In a gas head for a belt furnace, spent gas rises in a duct along each long side. This part divides the duct from the pipe bay, closes the duct's top round the hood opening, and keeps falling powder out of the intake slot, which lies above hot wafers.

Distances out are from the head's middle, heights from its underside.

- Intake slot: 39 to 46 mm out, 240 mm long. The shield below it can lift to 10 mm.
- Base plate: edge 35.5 mm out, 45 to 57 mm high. Half of an 18 kg head hangs here at most, 90 N.
- Shroud: long wall 62.3 mm out, ends 307.6 mm apart, top at 212 mm, one corner folded to 1.2 mm inside.
- Duct liner: face 57.3 mm out, ends 240 mm apart, floor starting 49.5 mm out.
- Hood: 180 mm long inside, from 40 mm out.
- Two rubber stoppers, 20.5 mm, 50 mm out and 133.5 mm either side of centre.

Flow is 50 slm. We need 240 a year.

Powder must not fall back through the slot, yet 50 slm has to get past whatever covers it. I fold the wall's foot outward and up at 50° into a gutter. Its lip reaches 49.6 mm out, 3.6 mm beyond the slot and just over the liner's floor. That leaves 7.7 mm to the liner. The tightest way is under the gutter, 6.0 mm from the shield's rounded edge and so less than the slot's own 7 mm. Over 240 mm of length, all 50 slm would pass there at 0.6 m/s cold, a velocity head of 0.2 Pa, so it does not choke the duct. The bend's lowest point is at 10 mm, no lower than the shield can lift.

Wall, gutter and top ledge are one piece of 1.5 mm 316L, laser cut and folded on a press brake; 240 a year would not repay press tools. The wall is 307.6 mm long to meet the shroud's ends, but the foot is only 239.6 mm, to pass between the liner's ends.

The ledge has a 172 x 13.8 mm opening, larger in area than the slot, and two 20 mm holes that grip the stoppers by 0.5 mm. These holes end 1.5 mm from the bend, where folding would pull them out of round, so the laser cuts only pilot holes and they are opened to 20 mm after folding. One corner is rounded to 1.2 mm to sit in the shroud's fold.

The model, in FreeCAD:

```python
"""Duct wall. Parts a duct from the pipe bay. Its ledge carries the hood; its foot is folded up into a gutter that keeps falling powder off the wafer."""

import FreeCAD as App
import Part
from FreeCAD import Vector
from math import radians, sin, tan

SHEET, SHROUD_T = 1.5, 1.2  # sheet is folded to an inside radius of one thickness
SHROUD_L, SHROUD_W = 310, 127
SHROUD_TOP = 212
INSIDE_X, INSIDE_Y = SHROUD_L / 2 - SHROUD_T, SHROUD_W / 2 - SHROUD_T
BAY_Y = 35.5  # half the pipe bay between the two ducts
DUCT_L = 240
LINER_Y = 58.5
WALL_FOOT, GUTTER_Y, GUTTER_RISE = 38, 49, 50  # the gutter roofs the intake slot
THROAT_L, THROAT_Y, THROAT_R = 172, 43.5, 3  # opening under the hood
WELD_GAP = 0.4  # across a socket that takes a bent or welded piece
FRAME_T = 1.2
SHIELD_LIFT = 1  # room for the shield to lift
THIN = 0.8
SCREEN_Z = FRAME_T + THIN
PLENUM_H = 7
DUCT_FOOT = SCREEN_Z + PLENUM_H + SHIELD_LIFT
CORNER_X, INNER_Y, OUTER_Y = 133.5, 45, 55
BUSH_HOLE = 20
BUSH_Y = (INNER_Y + OUTER_Y) / 2


def folded(corners, width, t):
    """A strip along a mid-line in the YZ plane, centred on it."""
    start, bend, end = [Vector(-width / 2, cy, cz) for cy, cz in corners]
    radius = 1.5 * t
    u = (start - bend).normalize()
    v = (end - bend).normalize()
    inward = (u + v).normalize()
    half = u.getAngle(v) / 2
    centre = bend + inward * (radius / sin(half))
    p = bend + u * (radius / tan(half))
    q = bend + v * (radius / tan(half))
    n1 = (p - centre).normalize()
    n2 = (q - centre).normalize()

    def side(d):
        return [start + n1 * d, p + n1 * d, centre - inward * (radius + d), q + n2 * d, end + n2 * d]

    a, b = side(t / 2), side(-t / 2)
    outline = Part.Wire([
        Part.LineSegment(a[0], a[1]).toShape(),
        Part.Arc(a[1], a[2], a[3]).toShape(),
        Part.LineSegment(a[3], a[4]).toShape(),
        Part.LineSegment(a[4], b[4]).toShape(),
        Part.LineSegment(b[4], b[3]).toShape(),
        Part.Arc(b[3], b[2], b[1]).toShape(),
        Part.LineSegment(b[1], b[0]).toShape(),
        Part.LineSegment(b[0], a[0]).toShape(),
    ])
    return Part.Face(outline).extrude(Vector(width, 0, 0))


hole = BUSH_HOLE

y, z = BAY_Y + SHEET / 2, SHROUD_TOP - SHEET / 2
vee = DUCT_FOOT + 2 * SHEET - 1.5 * SHEET / tan(radians(90 - GUTTER_RISE) / 2)

wall = folded([(y, WALL_FOOT), (y, z), (INSIDE_Y, z)], 2 * INSIDE_X, SHEET)
corner = Vector(INSIDE_X, INSIDE_Y, z)
wall = wall.makeFillet(SHROUD_T, [e for e in wall.Edges if (e.CenterOfMass - corner).Length < 0.01])

gutter = folded([(y, WALL_FOOT), (y, vee), (GUTTER_Y, vee + (GUTTER_Y - y) * tan(radians(GUTTER_RISE)))], DUCT_L - WELD_GAP, SHEET)
wall = wall.fuse(gutter).removeSplitter()

throat = Part.makeBox(THROAT_L, LINER_Y - SHROUD_T - THROAT_Y, SHEET, Vector(-THROAT_L / 2, THROAT_Y, SHROUD_TOP - SHEET))
throat = throat.makeFillet(THROAT_R, [e for e in throat.Edges if abs(e.Length - SHEET) < 0.01])
bushes = [Part.makeCylinder(hole / 2, SHEET, Vector(x, BUSH_Y, SHROUD_TOP - SHEET)) for x in (-CORNER_X, CORNER_X)]
wall = wall.cut([throat] + bushes)

result = wall
Part.show(result)
```
